A robot's elbow housing turns in the forked end of its lower arm on one shaft, fixed in the housing and entered from the left. From the middle plane, the housing's two sockets run from 37 to 105 mm each way, bored 100 mm on the left and 99 on the right; the fork begins at 110 mm with a 110 mm bore, its seals need 90 mm lands between 118 and 130 mm, and taper roller bearings of 70 mm bore and 26 mm width sit from 135 mm outward. The left bearing carries up to 110 kN in hard braking, a cable harness passes close behind the shaft's middle, and yearly demand is 1,000.

The shaft must not work loose in the housing, so both socket seats are 0.08 mm oversize and shrunk in. The unequal sockets help: the 99 mm end passes freely through the 100 mm socket, and both seats grip only over the last stretch. A 108 mm collar on the left sets the depth and still passes the fork's bore.

I use quenched and tempered 42CrMo4, turned and ground between centres. At the collar the 90 mm section sees 110 kN × 39 mm / 71,600 mm³ = 60 MPa. At the bearing's shoulder the 70 mm journal sees 43 MPa, with a 1.5 mm fillet.

Between the sockets the shaft narrows to 80 mm for the harness. The waist runs 2 mm into each socket, so that the bores overhang the seats. It is the hardest-worked section: with the shaft held at the sockets' middles, 72 mm out, its left end sees 110 kN × 76 mm × 106/144 / 50,300 mm³ = 122 MPa, 34 mm out, where the corner's fillet begins. A sharp corner would raise the stress about threefold, and a fatigue crack would start there; with 5 mm fillets at both ends it rises about 1.8 times, to 220 MPa, under this steel's fatigue limit of about 300 MPa at such a size. An M16 thread in the left end takes a puller, but only with the housing heated round its sockets: cold, the seats hold with about 35 MPa × 41,000 mm² × 0.15 = 215 kN, and an M16 screw of class 12.9 bears about 150 kN.

CAD program (CadQuery, mm):

```python
"""Elbow shaft. It lies along z, with the middle plane at z = 0 and its left end at +z."""

import math
import cadquery as cq

SLIP = 0.04
PRESS = 0.02
SHRINK = 0.08
PITCH = 2
TAP_DRILL = 14
DRILL_POINT = 140
BEARING_BORE = 70  # 30214
FORK_IN = 110
HOUSING_FACE = 105
HUB_INNER = 37  # the sockets of the elbow shaft

# shrunk through both cheeks from the left
LEFT_SOCKET, RIGHT_SOCKET = 100, 99
WAIST = 80
COLLAR = 108
D = 90
BEARING_AT = 135
END = 160
ROOT = 1.5
PULLER = 16


def rings(body, *places):
    """The circular edges at the given (diameter, height) places."""
    return body.edges("%CIRCLE").filter(
        lambda e: any(abs(e.radius() - d / 2) < 0.01 and abs(e.Center().z - z) < 0.01 for d, z in places)
    )


journal = BEARING_BORE + PRESS
land = D - SLIP / 2
left, right = LEFT_SOCKET + SHRINK, RIGHT_SOCKET + SHRINK
collar_end = FORK_IN - 1
waist_end = HUB_INNER + 2  # the sockets overhang their seats; the harness passes behind the waist

# Each step is (diameter, from, to)
steps = [
    (journal, -END, -BEARING_AT),
    (land, -BEARING_AT, -HOUSING_FACE),
    (right, -HOUSING_FACE, -waist_end),
    (WAIST, -waist_end, waist_end),
    (left, waist_end, HOUSING_FACE),
    (COLLAR, HOUSING_FACE, collar_end),
    (land, collar_end, BEARING_AT),
    (journal, BEARING_AT, END),
]
profile = [(0, -END)] + [(d / 2, z) for d, start, end in steps for z in (start, end)] + [(0, END)]
shaft = cq.Workplane("XZ").polyline(profile).close().revolve(360, (0, 0), (0, 1))

# Outside corners
shaft = rings(
    shaft,
    (journal, -END), (land, -BEARING_AT), (right, -HOUSING_FACE),
    (COLLAR, HOUSING_FACE), (COLLAR, collar_end), (land, BEARING_AT), (journal, END),
).chamfer(1)

# Roots of the shoulders and of the waist
shaft = rings(shaft, (land, -HOUSING_FACE), (journal, BEARING_AT), (journal, -BEARING_AT)).fillet(ROOT)
shaft = rings(shaft, (land, collar_end), (WAIST, -waist_end), (WAIST, waist_end)).fillet(5)

# A tapped hole for the puller, drilled three pitches deeper
depth, core = 2 * PULLER, TAP_DRILL / 2
floor = depth + 3 * PITCH
puller_hole = (
    cq.Workplane("XZ", origin=(0, 0, END))
    .polyline([
        (0, 0),
        (0, -floor - core / math.tan(math.radians(DRILL_POINT / 2))),
        (core, -floor),
        (core, -depth),
        (PULLER / 2, -depth),
        (PULLER / 2, 0),
    ])
    .close()
    .revolve(360, (0, 0), (0, 1))
)

result = shaft.cut(puller_hole)
```
